To take the play out of a robot's base joint, a second, thin wheel turns beside the main one and is sprung against the other flank of the same steel pinion, which has 18 teeth of module 0.5 and a 20° pressure angle, 28.5 mm from the axis. The main wheel, of aluminium with 96 teeth, offers a boss 34 mm in diameter and 1.6 mm high to turn on, covered by a shim; three springs of 7 N lie in pockets in its face, 2.7 mm deep, and each pushes on a pin of 2.5 × 4 mm at (19.5, 4.25) and at 120° steps from there. The movement is under half a degree, grease is applied once, and the yearly need is 1000.

The wheel must match its partner tooth for tooth, so it has 96 teeth of module 0.5. It is turned, bored and hobbed from brass, which cuts cleanly and slides well on an aluminium boss.

Three springs at 19.5 mm give 3 × 7 × 0.0195 = 0.4 N·m. At the 24 mm pitch radius that is only 17 N on the teeth, so a width of 1.5 mm is enough. It also leaves 0.1 mm of end play under the shim.

The bore is 34.06 mm, so the wheel turns freely but stays centred. Between bore and teeth there is a ring a little over 6 mm wide. The pin holes lie in it with 1.7 mm of metal inside and 2.2 mm outside, less the small lead-ins.

The holes are reamed 0.02 mm under the pins' size for a press fit. The pins then stand out 2.5 mm and clear the pockets' floors.

The model, in build123d:

```python
"""Lash wheel."""

import math
from typing import NamedTuple
from build123d import *

PITCH = {2: 0.4, 2.5: 0.45, 3: 0.5, 4: 0.7}  # ISO metric coarse threads
PRESS = 0.02


class Bore(NamedTuple):
    """A hole from its mouth inward: drill, ream, tap, flat (flat-bottomed) or seat (flat-bottomed, to a fit)."""
    d: float
    depth: float
    how: str = "drill"
    sink: float = 0  # diameter of a 90 degree countersink or lead-in
    seat: tuple = ()  # counterbore: diameter, depth
    blind: bool = False

    @property
    def pilot(self):
        """Diameter and depth of the drill that goes before a tap or reamer."""
        d, past = (self.d - PITCH[self.d], 3 * PITCH[self.d]) if self.how == "tap" else (self.d - 0.2, 0.7)
        return d, self.depth + past * self.blind


def pressed(d, depth, how="ream", blind=False, tight=PRESS):
    """Takes a bought pin, with a lead-in."""
    return Bore(d - tight, depth, how, d + 0.6, blind=blind)


class Split(NamedTuple):
    """A scissor gear: a thin lash wheel turns on the wheel's boss, and springs set its teeth against the pinion's other flank."""
    teeth: int
    width: float
    boss: float  # its diameter
    arm: float  # from the axis to the springs
    springs: int


def polar(r, angle, centre=(0, 0)):
    return centre[0] + r * math.cos(math.radians(angle)), centre[1] + r * math.sin(math.radians(angle))


MODULE = 0.5
BACKLASH = 0.04
OUTPUT_TEETH = 96
GEAR_W = 5
LASH_T = 1.5
LASH_PLAY = 0.06
LASH_PIN = (2.5, 4)
LASH_SPRING_L = 6
BASE_SPLIT = Split(OUTPUT_TEETH, GEAR_W, 34, 19.5, 3)


def pad(plane, start, end, *faces, mode=Mode.ADD):
    """Extrudes faces that are sketched on a plane, from one distance along its normal to another."""
    for face in faces:
        extrude(plane.offset(start) * face, abs(end - start), dir=plane.z_dir * math.copysign(1, end - start), mode=mode)


TOP = Plane.XY


def spin(profile, place=Location(), mode=Mode.ADD):
    """Revolves a profile of (radius, z) about the z axis of a place."""
    face = place * Face(Wire.make_polygon([(r, 0, z) for r, z in profile]))
    revolve(face, Axis.Z.located(place), mode=mode)


def holes(plane, level, way, points, bore):
    """Holes whose mouths lie at a level along the plane's normal, going in along it (way 1) or against it (way -1)."""
    r = bore.d / 2
    wall = [(bore.seat[0] / 2, 0), (bore.seat[0] / 2, bore.seat[1]), (r, bore.seat[1])] if bore.seat else [(bore.sink / 2, 0), (r, bore.sink / 2 - r)] if bore.sink else [(r, 0)]
    wall += [(r, bore.depth)]
    if bore.blind:
        wall += [(bore.pilot[0] / 2, bore.depth), (bore.pilot[0] / 2, bore.pilot[1])]
    for point in points:
        spin([(0, 0), *wall, (0, wall[-1][1])], on(plane, level, way, point), Mode.SUBTRACT)


def on(plane, level, way, point=(0, 0)):
    """The place at a point of a plane and a level along its normal, with z along (1) or against (-1) that normal."""
    return Plane(plane.from_local_coords((point[0], point[1], level)), plane.x_dir, plane.z_dir * way).location


def gear_outline(teeth):
    """Involute spur teeth of 20 degrees, the first one on +x."""
    pitch = MODULE * teeth / 2
    base, tip, root = pitch * math.cos(math.radians(20)), pitch + MODULE, pitch - 1.25 * MODULE
    involute = lambda r: math.degrees(math.tan(a := math.acos(min(base / r, 1))) - a)
    half = lambda r: 90 / teeth - math.degrees(BACKLASH / 2 / pitch) + involute(pitch) - involute(r)
    edges = []
    for k in range(teeth):
        middle = 360 * k / teeth
        up, down = ([polar(r, middle + side * half(r)) for r in (root, pitch, tip)] for side in (-1, 1))
        edges += [Edge.make_three_point_arc(*up), Edge.make_line(up[-1], down[-1]), Edge.make_three_point_arc(*down[::-1]), Edge.make_line(down[0], polar(root, middle + 360 / teeth - half(root)))]
    return Face(Wire(edges))


def gear(teeth, bore, width=GEAR_W):
    pad(TOP, 0, width, gear_outline(teeth))
    holes(TOP, width, -1, [(0, 0)], Bore(bore, width, sink=bore + 0.6))


def spring_turns(split):
    return [Rot(0, 0, 360 * k / split.springs) for k in range(split.springs)]


def lash_pin(split):
    return split.arm, (LASH_SPRING_L + LASH_PIN[0]) / 2


def lash_pins(split):
    return [tuple((turn * Pos(*lash_pin(split))).position)[:2] for turn in spring_turns(split)]


split = BASE_SPLIT

with BuildPart() as part:
    gear(split.teeth, split.boss + LASH_PLAY, LASH_T)
    holes(TOP, LASH_T, -1, lash_pins(split), pressed(LASH_PIN[0], LASH_T))

result = part.part
```
